A panel hoist's detachable crossarm has a 4 mm plate that slides into a socket, and this catch keeps it from sliding out again when the cradle is carried, against the crossarm's weight of about 25 N. With the socket's front edge and the underside of its 2 mm floor as datum, the plate rides 0.4 mm above the floor and ends 2.5 mm ahead of the edge, where the floor has a tongue 24 mm wide and 7 mm long, with a slot in it, 14 mm wide, that runs from the edge to 3.4 mm ahead; the beam under the socket begins 29.5 mm behind the edge. The user frees the catch with a finger from below, without tools, and 6,000 catches are needed a year.

I make the catch and its spring from one strip of stainless spring steel, 0.6 mm thick and 24 mm wide, lying flat under the socket's floor. It ends 28 mm behind the edge, just short of the beam.

A lip 12 mm wide is bent up out of a window in the strip and passes through the slot. It stands 5 mm above the floor's underside and so covers 2.6 mm of the plate's end. Ahead of it the strip bends down at 45° into a 10 mm tail for the finger.

The strip is spot-welded 24 mm behind the lip. Pressing the lip itself down by 2.6 mm takes about 46 N and stresses the strip to 3 x 190,000 x 2.6 x 0.6 / (2 x 24²) = 770 MPa. The finger presses the tail's end, 42.6 mm from the weld, and there 6 x 190,000 x 0.432 x 2.6 / (24² x (3 x 42.6 - 24)) = 21 N is enough; the stress is then highest beside the window, where 10 mm of the width is left, at about 750 MPa. Mild steel would stay bent; hard-rolled 301 springs back. The bends have an inside radius of four thicknesses, so the hard strip doesn't crack.

The lip tilts ahead by about 10° as it goes down and reaches 3.8 mm ahead of the edge. In a slot that ends at 3.4 mm it jams about halfway, and the catch can't be freed. The lip can't stand further back, because the plate's end is there. So I ask the socket's designer to run the slot to 4.4 mm ahead of the edge, which clears the lip by 0.6 mm and leaves 2.6 mm of the tongue in front of it. The catch is drawn for that slot.

The part in FreeCAD (millimetres):

```python
"""Spring tab. Its lip snaps up through the socket's slot, ahead of the crossarm's plate; pushed down by its end, it lets go.
It is spot-welded 24 behind the lip."""

import math
import FreeCAD as App
import Part
from FreeCAD import Vector


def sin(angle):
    return math.sin(math.radians(angle))


def cos(angle):
    return math.cos(math.radians(angle))


def polar(radius, angle):
    return Vector(0, radius * cos(angle), radius * sin(angle))


def extrude(wire, width):
    return Part.Face(wire).translated(Vector(-width / 2, 0, 0)).extrude(Vector(width, 0, 0))


def nearest_edge(shape, point):
    return min(shape.Edges, key=lambda edge: edge.CenterOfMass.distanceToPoint(point))


TAB_T, TAB_W, LIP_W, LIP_H, LIP_AHEAD = 0.6, 24, 12, 5, 2.5  # the crossarm's catch

radius, knee = 4 * TAB_T, Vector(0, -14, -TAB_T / 2)
end = knee + polar(10, 225)
miter = polar(TAB_T / 2 / cos(22.5), 112.5)  # from the middle line to the sheet's faces, at the knee
side = polar(TAB_T / 2, 135)  # and at the end
outer, inner = knee + miter, knee - miter

# the sheet, bent down at the knee
start = Vector(0, 28, 0)
tab = extrude(
    Part.makePolygon([start, outer, end + side, end - side, inner, Vector(0, 28, -TAB_T), start]),
    TAB_W,
)
tab = tab.makeFillet(radius + TAB_T, [nearest_edge(tab, outer)])
tab = tab.makeFillet(radius, [nearest_edge(tab, inner)])

# the window that the lip is bent out of
root = radius - LIP_AHEAD
window = Part.makeBox(LIP_W + 2, LIP_H + 5, 2, Vector(-(LIP_W + 2) / 2, root - (LIP_H + 5), -1))

# the lip
outside = radius + TAB_T
center = Vector(0, root, radius)
outer_arc = Part.Arc(center + polar(outside, 270), center + polar(outside, 225), center + polar(outside, 180))
inner_arc = Part.Arc(center + polar(radius, 180), center + polar(radius, 225), center + polar(radius, 270))
upright = Part.makePolygon([
    center + polar(outside, 180),
    Vector(0, root - outside, LIP_H),
    Vector(0, root - radius, LIP_H),
    center + polar(radius, 180),
])
closing = Part.makeLine(center + polar(radius, 270), center + polar(outside, 270))
lip = extrude(
    Part.Wire([outer_arc.toShape(), *upright.Edges, inner_arc.toShape(), closing]),
    LIP_W,
)

result = tab.cut(window).fuse(lip).removeSplitter()
Part.show(result)
```
